- Carries a controller board on the back of a column, inside a closed figure.
- Datum: the column's flat back face, 30 mm wide with a slot of 8.2 mm up its middle, midway between two M6 screws that sit 48 mm apart, one above the other, in nuts that slide in the slot.
- Each screw clamps a brass sleeve, 9 mm outside, against the column. The sleeve's flange, 14 mm across, begins 4 mm off the column and holds the part there. It is 1 mm thick, and on it lies the screw's button head, 10.5 mm across and 3.3 mm high.
- Board: 150 x 80 mm, M3 holes at x = -70, 0 and 70, y = ±35. Its underside needs 8 mm of air for soldered leads.
- The board takes M3 screws from the open side and may be changed several times.
- Plugs are pushed on and pulled off by hand along both its long edges.
- It stays warm rather than hot, indoors.
- One a year.

The load is a board and the push of a hand on its plugs, so a filament print in PETG does, made flat on its back without supports.

The plate is 152 x 82 mm, 1 mm beyond the board all round, and 4 mm thick to fill the space under the sleeves' flanges. Its two holes are 12.6 mm, for sleeves of 12 mm. The M6 screws are meant to clamp brass against aluminium, so that the plastic can't creep and let them work loose. With the 9 mm sleeves they wouldn't: such a sleeve over the 8.2 mm slot rests on 0.4 mm at each side, 2 mm² in all, and 3 kN from the screw would put 1500 MPa on aluminium that yields near 200 MPa. So the designer of the column's fittings is asked for sleeves 12 mm outside with flanges of 18 mm, their heights unchanged; they rest on 23 mm², at 130 MPa. With the screws 48 mm apart these flanges would run 2 mm into the middle posts. The same designer is therefore asked to slide the nuts to 40 mm apart, where the tray has its holes, and the flanges clear the posts by 2 mm.

Six posts, 13 mm high, stand under the board's holes and give the solder side its air, over the two M6 screws too. Their heads end 8.3 mm off the column and the board begins at 17 mm, so 8.7 mm is left there, where 8 mm is needed. Posts of 8 mm would leave only 3.7 mm, and a long lead could touch steel. With one at each corner and two in the middle, the board doesn't bend when a plug is pushed on. Screws will be taken out more than once, so each post has a 4 mm hole, 8 mm deep, for a brass M3 insert. Two windows of 46 x 52 mm take out plastic that carries nothing.

The model, in CadQuery:

```python
"""Tray."""

import cadquery as cq

FIT = 0.15
TRAY_T = 4
TRAY_POST = 13  # keeps the board's leads clear of the M6 screw heads
TRAY_BOLTS = (-20, 20)
SLEEVE_D = 12  # wide enough to rest on both sides of the column's slot
BOARD_W = 150
BOARD_H = 80
BOARD_HOLES = [(x, y) for x in (-70, 0, 70) for y in (-35, 35)]
TRAY_INSERT = (6, 4)  # length and hole of the plain M3 inserts under the board


windows = (
    cq.Workplane("XY")
    .rarray(BOARD_W / 2 + 3, 1, 2, 1)
    .rect(46, 52)
    .extrude(TRAY_T)
    .edges("|Z")
    .fillet(6)
)

plate = (
    cq.Workplane("XY")
    .rect(BOARD_W + 2, BOARD_H + 2)
    .extrude(TRAY_T)
    .edges("|Z")
    .fillet(6)
    .cut(windows)
    .faces(">Z")
    .workplane(origin=(0, 0, 0))
    .pushPoints([(0, y) for y in TRAY_BOLTS])
    .hole(SLEEVE_D + 4 * FIT)
)

result = (
    plate.faces(">Z")
    .workplane(origin=(0, 0, 0))
    .pushPoints(BOARD_HOLES)
    .circle(8 / 2)
    .extrude(TRAY_POST)
    .faces(">Z")
    .workplane(origin=(0, 0, 0))
    .pushPoints(BOARD_HOLES)
    .hole(TRAY_INSERT[1], TRAY_INSERT[0] + 2)
)
```
